This small shaft carries a spring's "charged" signal out through the front wall of an outdoor IP54 box: a feeler inside turns it by about 40°, and a pointer outside shows the result. Measured inward from the outer face of the wall's boss, it runs in an oiled bronze bush of 12 mm bore from 0 to 10 mm, the boss ends at 10.5 mm, the 5 mm thick feeler sits from 28 to 33 mm with a loose 4.2 mm sleeve behind it, and a 6 mm plate with an 8.5 mm hole begins at 37.5 mm; the 2 mm pointer sits 4.5 mm outside the boss, and both it and the feeler have 12 mm bores with two flats 9 mm apart, the pointer's turned 70° anticlockwise from the feeler's, seen from the front. Torque is slight, the shaft goes in from the front, and 600 are made a year.

Rain meets this shaft at the wall, so it is turned from 304 stainless bar. The journal is 11.94 mm in the 12 mm bush.

The seal sits inside the bush: a groove 2 mm wide and 9.6 mm in diameter takes an O-ring with 1.5 mm cord. The radial room is 1.2 mm, so the cord is squeezed by 20 %. A 16 mm collar outside the boss and an E-clip groove behind it hold the shaft endways, with about 0.5 mm of play.

Milled flats, 8.94 mm across, turn the feeler and the pointer. The inner flats end in a shoulder at 28 mm, against which the feeler sits; the sleeve and the plate keep it there, so it needs no screw. The inner end drops to 7.94 mm and passes into the plate's hole with room. An M5 hole, 9 mm deep, takes the pointer's screw and stops short of the seal groove.

The model, in FreeCAD:

```python
"""Flag shaft. Its z points out of the box, and is -y of the places below; the outer face of the wall's boss is z = 117.5."""

import FreeCAD as App
import Part
from FreeCAD import Vector

RUN = 0.06
EDGE = 0.5
END_PLAY = 0.2
GROOVE = {8: 6, 10: 8, 12: 9}
BOX_D = 225
FRONT = -BOX_D / 2
SPINDLE_D = 12
SPINDLE_FLATS = 9
WALL_BOSS_H = 5
SLEEVE_D = 16
BUSH_SEAT = FRONT - WALL_BOSS_H
BUSH_IN = FRONT + 5.5
POINTER_T = 2
FLAG_Y = -122
FLAG_TILT = 250
SIDE_T = 6
SIDE_FRONT = -74
FLAG_JOURNAL = 8
HAND_RATCHET_Y = -90


def steps(start, *lengths):
    """A shaft from z = start, by (diameter, z at which it ends)."""
    pieces = []
    for d, z in lengths:
        pieces.append(Part.makeCylinder(d / 2, z - start, Vector(0, 0, start)))
        start = z
    return pieces[0].multiFuse(pieces[1:]).removeSplitter()


def flats(across, z, length, angle=0):
    """What the mill takes off a shaft's end to leave two flats."""
    width = across - RUN
    block = Part.makeBox(30, 30, length, Vector(-15, -15, z))
    core = Part.makeBox(30, width, length, Vector(-15, -width / 2, z))
    return block.cut(core).rotated(Vector(0, 0, 0), Vector(0, 0, 1), angle)


JOURNAL = SPINDLE_D - RUN
SEALED = [(JOURNAL, -FRONT - 1), (9.6, -FRONT + 1)]  # the O-ring's groove, in the wall's plane
CLIPPED = [(JOURNAL, -BUSH_IN - 1.4), (GROOVE[SPINDLE_D], -BUSH_IN - END_PLAY)]  # the E-clip's groove, behind the bush
POINTER_SEAT, FEELER_SEAT = POINTER_T - 0.2, -HAND_RATCHET_Y - 0.5
START = -SIDE_FRONT + 0.5
SHOULDER = -SIDE_FRONT + SIDE_T + 0.3
END = -FLAG_Y + POINTER_SEAT

shaft = steps(START, (FLAG_JOURNAL - RUN, SHOULDER), *CLIPPED, *SEALED, (JOURNAL, -BUSH_SEAT + END_PLAY),
              (SLEEVE_D, -FLAG_Y), (JOURNAL, END))

# the lead at the start, and the outer edge of the shoulder
eased = []
for e in shaft.Edges:
    if isinstance(e.Curve, Part.Circle):
        z, r = e.Curve.Center.z, e.Curve.Radius
        if abs(z - START) < 1e-4 or (abs(z - SHOULDER) < 1e-4 and r > FLAG_JOURNAL / 2):
            eased.append(e)
shaft = shaft.makeChamfer(EDGE, eased)

shaft = shaft.cut(flats(SPINDLE_FLATS, -FLAG_Y, 20, FLAG_TILT))
shaft = shaft.cut(flats(SPINDLE_FLATS, FEELER_SEAT - 20, 20))
shaft = shaft.cut(Part.makeCylinder(5 / 2, 9, Vector(0, 0, END - 9)))

result = shaft.removeSplitter()
Part.show(result)
```
